Two identical side plates, one left and one right, close off the tracks of a solar panel washing robot. 400 are needed a year. Coordinates are (y, z) in mm: y backward with the drive axle at 85, z up from the glass.

- Cross members bolt to the inboard face with M6 at (3, 55), (3, 110), (831, 50), (831, 97); a spacer with M6 at (665, 90).
- A 15 mm idler axle passes through at (735, 63.4) and moves 8 mm each way for belt tension. Its tensioning lug is held by M6 at (785, 49.9) and (785, 76.9) and pulls up to 360 N along y.
- A carrying handle's bracket is held by M5 at (387, 120) and (485, 120), 250 N upward.
- A deck cover lies above z 133.5. Its skirt covers the outboard face from z 105 up, y 45 to 831, and needs one M5 thread at (60, 120).
- Stay 25 mm above the glass. Hands touch the edges; spray and sun.

All the interfaces lie in one plane, so a flat plate does the job with no folds. That frees the choice of alloy: 6061-T6 is stronger than the folding grades, and 3 mm holds a pressed-in M5 nut for the skirt.

The plate measures 864 × 98 mm, from z 34 to 132, and reaches past the outermost bolts at both ends. Laser cutting makes outline, holes and slot in one step. Every hole goes straight through, so one part number serves left and right; only the nut is pressed in from the other face.

The idler's slot is 15.3 mm wide for the 15 mm axle. Loads are light: 360 N on two M6 screws is 180 / (6 × 3) = 10 MPa of bearing pressure.

Four 120 × 16 windows save about 60 g. They lie between z 110 and 126, behind the cover's skirt, so no track opening is exposed. Edges are broken on both sides before powder coating.

The model, in FreeCAD:

```python
"""Outer plate."""

import math
import FreeCAD as App
import Part
from FreeCAD import Vector

X = Vector(1, 0, 0)
SIDES = (1, -1)  # the two screws of a pair, either way from their middle
CLEAR = {3: 3.4, 4: 4.5, 5: 5.5, 6: 6.6, 8: 9.0, 10: 10.5, 12: 13}  # clearance holes
CLINCH = {4: (5.4, 7.9, 2), 5: (6.4, 8.7, 2), 6: (8.7, 11, 4)}  # clinch nuts: hole, body, height
SHAFT_D = 15
FRONT = -18
REAR = 846
PLATE_T = 3
PLATE_Z0 = 34
PLATE_Z1 = 132
PLATE_WINDOWS, PLATE_WINDOW = (150, 290, 590, 730), (120, 16)  # behind the covers' skirts
SKIRT_SCREW_Y, SKIRT_SCREW_Z = 60, 120
HANDLE_Y = 436
ANGLE_SCREWS = 98
FRONT_TABS, REAR_TABS = ((3, 55), (3, 110)), ((831, 50), (831, 97))  # screws through the side plates
FRAME_SPACER = (665, 90)
BELT_PITCH, WHEEL_TEETH, BELT_TEETH = 10, 36, 166  # T10 belt to DIN 7721
BELT_LAND = 0.93
BELT_BACK = 2
TREAD = 5
PITCH_R = WHEEL_TEETH * BELT_PITCH / (2 * math.pi)
WHEEL_R = PITCH_R - BELT_LAND
AXLE_Z = WHEEL_R + BELT_BACK + TREAD
DRIVE_Y = 85
WHEELBASE = (BELT_TEETH - WHEEL_TEETH) * BELT_PITCH / 2
IDLER_Y = DRIVE_Y + WHEELBASE
TENSION = 8
LUG_SCREWS = 27
LUG_Y = 785


def rods(d, length, way, *points):
    return [Part.makeCylinder(d / 2, length, Vector(*p), way) for p in points]


def slot(y, z, centres, d):
    """A slot along y through the plate, centres apart between its round ends."""
    a, r = centres / 2, d / 2
    p1 = Vector(0, y - a, z - r)
    p2 = Vector(0, y + a, z - r)
    p3 = Vector(0, y + a, z + r)
    p4 = Vector(0, y - a, z + r)
    wire = Part.Wire([
        Part.LineSegment(p1, p2).toShape(),
        Part.Arc(p2, Vector(0, y + a + r, z), p3).toShape(),
        Part.LineSegment(p3, p4).toShape(),
        Part.Arc(p4, Vector(0, y - a - r, z), p1).toShape(),
    ])
    return Part.Face(wire).extrude(X * PLATE_T)


def lug_screws():
    return [AXLE_Z + k * LUG_SCREWS / 2 for k in SIDES]


def angle_screws():
    return [HANDLE_Y + k * ANGLE_SCREWS / 2 for k in SIDES]


plate = Part.makeBox(PLATE_T, REAR - FRONT, PLATE_Z1 - PLATE_Z0, Vector(0, FRONT, PLATE_Z0))
plate = plate.makeFillet(2, [e for e in plate.Edges if abs(e.Length - PLATE_T) < 1e-6])

cuts = [slot(IDLER_Y, AXLE_Z, 2 * TENSION, SHAFT_D + 0.3)]
window_length, window_height = PLATE_WINDOW
cuts += [slot(y, SKIRT_SCREW_Z - 2, window_length - window_height, window_height) for y in PLATE_WINDOWS]
cuts += rods(CLEAR[6], PLATE_T, X, (0, *FRAME_SPACER), *[(0, *p) for p in FRONT_TABS + REAR_TABS], *[(0, LUG_Y, z) for z in lug_screws()])
cuts += rods(CLEAR[5], PLATE_T, X, *[(0, y, SKIRT_SCREW_Z) for y in angle_screws()])
cuts += rods(CLINCH[5][0], PLATE_T, X, (0, SKIRT_SCREW_Y, SKIRT_SCREW_Z))

result = plate.cut(cuts)
Part.show(result)
```
